- Front wall of a humanoid's torso frame. It ties the waist, shoulder and neck plates together and carries the electronics.
- Datum: the middle between the shoulders; x across, toward the robot's left, z up. The plates' front edges lie in one plane.
- Edge threads, M4: x = ±67, z = −168 and −148; x = ±148, z = ±29; x = ±30, z = 55. 4 mm dowels: ±67, −158; ±148, 20; 0, 55.
- In front: two 40 mm fans at ±112, −28; computers centred at z = −76 and −146, each with a screw at x = 36, 12 mm above its centre, and one at x = −36, 12 mm below; a camera at z = −9, screws 45 apart.
- Behind: contactors at ±92, −75, each with M4 screws at +9, +9 and −9, −9 from its centre, and a battery socket with screws at ±14, −27.
- Chest cover: M4 screws from the front at ±79, −9; ±79, −103; ±111, −113.
- Cable grommets for 12 mm holes in 4 mm sheet at ±60, −20.
- Load: 128 N m of forward bending, shared with a like wall 88 mm behind. 200 a year.

This is a flat piece with many holes, so it is laser cut from 4 mm 6061, then drilled, reamed and tapped in a jig.

The bending moment gives 128 / 0.088 = 1,450 N in the plate. Beside the lower window there is some 50 mm of metal on each side: 1,450 / (2 × 50 × 4) = under 4 MPa. Strength doesn't set the thickness. The grommets need 4 mm, and it also gives an M4 thread nearly six turns, so the cover and fans screw straight into the plate.

Where screws go on into the cross plates or the bought units, the holes are clear. The five dowel holes are reamed to a close fit, 4.02 mm, and place the cross plates. One dowel doesn't set a plate's angle, though: with 0.25 mm of play round the M4 screws, a shoulder plate can lean by 0.25 / 49, or 0.3°. So each plate is held square while its screws are tightened, and their clamping keeps it there.

The outline runs from 308 mm at the shoulders to 152 at the waist. Two small ears reach out to the cover's lowest screws. Five windows take out metal that carries little, and each fan has a 37 mm hole behind it.

The model, in CadQuery:

```python
"""Front plate."""

import math
import cadquery as cq

SNUG = 0.02
CLEARANCE = {3: 3.4, 4: 4.5}  # clearance hole


def both(half):
    """A whole outline from its +x half."""
    return [*half, *((-p[0], *p[1:]) for p in reversed(half) if p[0])]


FRAME_PIN = (4, 12)
GROMMET_HOLE = 12
WAIST_PLATE_X = 62
PLATE_THICK = 10
FRAME_HALF, FRAME_SHEET, SHOULDER_PLATE_X = 42, 4, 143
FRAME_FACE = FRAME_HALF + FRAME_SHEET
NECK_FLOOR = 60
FRAME_EDGES = {  # of the cross plates, on the left: x and z of their screws, and of the dowel that locates each
    "waist": ([(WAIST_PLATE_X + 5, -168), (WAIST_PLATE_X + 5, -148)], (WAIST_PLATE_X + 5, -158)),
    "shoulder": ([(SHOULDER_PLATE_X + 5, -29), (SHOULDER_PLATE_X + 5, 29)], (SHOULDER_PLATE_X + 5, 20)),
    "neck": ([(30, NECK_FLOOR - 5)], (0, NECK_FLOOR - 5))}
FRAME_SCREWS = both([place for places, _ in FRAME_EDGES.values() for place in places])
FRAME_PINS = both([place for _, place in FRAME_EDGES.values()])
CONTACTOR_AT = (92, -75)
CONTACTOR_SCREWS = [(s * CONTACTOR_AT[0] + d, CONTACTOR_AT[1] + d) for s in (-1, 1) for d in (-9, 9)]
SOCKET_SCREWS = [(x, -27) for x in (-14, 14)]
COMPUTERS = {"Perception computer": (103, 80, 36, -76), "Motion computer": (90, 50, 26, -146)}  # width, height, depth, z
COMPUTER_SCREWS = [(x, z + x / 3) for *_, z in COMPUTERS.values() for x in (-36, 36)]
FAN, FAN_AT = 40, (112, -28)
COMPUTER_WAY = (60, -20)
FAN_SCREWS = [(s * FAN_AT[0] + d, FAN_AT[1] + d) for s in (-1, 1) for d in (-16, 16)]
CAMERA_HOLES = 45
CAMERA_Z = -9
CAMERA_SCREWS = [(x, CAMERA_Z) for x in (-CAMERA_HOLES / 2, CAMERA_HOLES / 2)]
FLANK_SCREW = (111, -113)
CHEST_SCREWS = both([(79, CAMERA_Z), (79, -103), FLANK_SCREW])


def frame_outline():
    """The sheet, with its corners (x, z, radius) rounded."""
    right = SHOULDER_PLATE_X + PLATE_THICK + 1
    corners = [(76, -174, 5), (92, -118, 20), (right, -42, 8), (right, 38, 6), (50, NECK_FLOOR, 20)]
    sheet = (
        cq.Workplane("XZ", origin=(0, -FRAME_HALF, 0))
        .polyline([(x, z) for x, z, _ in both(corners)]).close()
        .extrude(FRAME_SHEET)
    )
    for x, z, radius in corners:
        sheet = (
            sheet.edges("|Y")
            .filter(lambda e: abs(abs(e.Center().x) - x) < 0.01 and abs(e.Center().z - z) < 0.01)
            .fillet(radius)
        )
    return sheet


def belt(a, b):
    """A lug bounded by a belt round two wheels (x, z, radius)."""
    along = math.atan2(b[1] - a[1], b[0] - a[0])
    lean = math.acos((a[2] - b[2]) / math.dist(a[:2], b[:2]))

    def rim(wheel, angle):
        return (wheel[0] + wheel[2] * math.cos(angle), wheel[1] + wheel[2] * math.sin(angle))

    return (
        cq.Workplane("XZ", origin=(0, -FRAME_HALF, 0))
        .moveTo(*rim(a, along + lean))
        .threePointArc(rim(a, along + math.pi), rim(a, along - lean))
        .lineTo(*rim(b, along - lean))
        .threePointArc(rim(b, along), rim(b, along + lean))
        .close()
        .extrude(FRAME_SHEET)
    )


def oblong(u0, u1, v0, v1, radius):
    return (
        cq.Workplane("XZ")
        .center((u0 + u1) / 2, (v0 + v1) / 2)
        .rect(u1 - u0, v1 - v0)
        .extrude(50)
        .edges("|Y").fillet(radius)
    )


def make_front_plate():
    lug = belt((*FLANK_SCREW, 6), (85, -105, 14))
    plate = frame_outline().union(lug).union(lug.mirror("YZ"))

    shoulder_window = (
        cq.Workplane("XZ")
        .polyline([(86, 4), (134, 4), (134, 28), (86, 38)]).close()
        .extrude(50)
        .edges("|Y").fillet(5)
    )
    for window in (
        oblong(-24, 24, -104, -48, 6),
        oblong(-24, 24, -162, -130, 6),
        oblong(-70, 70, 6, 40, 8),
        shoulder_window,
        shoulder_window.mirror("YZ"),
    ):
        plate = plate.cut(window)

    return (
        plate.copyWorkplane(cq.Workplane("XZ", origin=(0, -FRAME_FACE, 0)))
        .pushPoints(FRAME_PINS).hole(FRAME_PIN[0] + SNUG)
        .pushPoints(both([FAN_AT])).hole(FAN - 3)
        .pushPoints(both([COMPUTER_WAY])).hole(GROMMET_HOLE)
        # clearance holes
        .pushPoints(FRAME_SCREWS + CONTACTOR_SCREWS).hole(CLEARANCE[4])
        .pushPoints(SOCKET_SCREWS + CAMERA_SCREWS + COMPUTER_SCREWS).hole(CLEARANCE[3])
        # tapped holes
        .pushPoints(FAN_SCREWS).hole(3)
        .pushPoints(CHEST_SCREWS).hole(4)
    )


result = make_front_plate()
```
